An energy chain, 300 mm wide and 64 mm high, runs in a trough. Over the first half of its travel the upper run slides on the chain's own lower run. Over the second half there is no lower run, and it would drop to the floor. Give it something to slide on there.

The trough is 337 mm wide inside, has walls 117 mm high above its floor, comes in 2,500 mm lengths and has a flat steel floor to weld to. The sliding surface has to lie level with the top of a lower run, 64 mm above that floor, or up to 2 mm below it. Chain and cables weigh about 10 kg a metre and pass at up to 1.9 m/s. Make it to match one trough length; twenty a year.

What is missing is a flat, smooth surface at the height of the absent lower run. A sheet folded into an upturned channel gives it in one piece: the web is the track and the two flanges are the legs.

It is S235, 3 mm thick, laser cut and folded twice. The top lies 62.5 mm above the trough's floor, 1.5 mm below the lower run's height, so the chain steps down slightly and never meets a raised edge on its way out. Outside, the channel is 323 mm wide. Between the bends that leaves about 311 mm flat for the 300 mm chain, and 7 mm on each side to the trough's walls. No torch reaches the legs' feet down a slot that narrow and 62 mm deep, so the glide is welded into its trough length before that is laid, with a 30 mm fillet inside each leg at both open ends. Even at a friction of 0.4 the chain drags on it with only about 100 N, which these four welds hold easily.

At 10 kg a metre one length carries only about 250 N, so it needs no ribs. It is 2,500 mm long, like the trough.

The model, in FreeCAD:

```python
"""Chain glide: y is up from the trough's floor, z runs along the trough. The trough's own corners are measured from its underside, 3 mm lower."""

import FreeCAD as App
import Part
from FreeCAD import Vector

CHAIN_H = 64
CHAIN_TROUGH_LENGTH = 2500
CHAIN_GLIDE = [(-160, 0), (-160, CHAIN_H - 3), (160, CHAIN_H - 3), (160, 0)]  # middle of the sheet
t = 3
radius = 3


def rounded_block(corners, offset, radius, length):
    """A block around the corners, grown by offset at the sides and top, with its top edges along z rounded."""
    x0 = corners[0][0] - offset
    x1 = corners[2][0] + offset
    y0 = corners[0][1]
    y1 = corners[1][1] + offset
    block = Part.makeBox(x1 - x0, y1 - y0, length, Vector(x0, y0, 0))
    edges = [e for e in block.Edges
             if abs(e.CenterOfMass.y - y1) < 1e-4 and abs(e.CenterOfMass.z - length / 2) < 1e-4]
    return block.makeFillet(radius, edges)


def folded(corners, t, radius, length):
    """A sheet folded along z."""
    outside = rounded_block(corners, t / 2, radius + t, length)
    inside = rounded_block(corners, -t / 2, radius, length)
    return outside.cut(inside)


result = folded(CHAIN_GLIDE, t, radius, CHAIN_TROUGH_LENGTH)
Part.show(result)
```
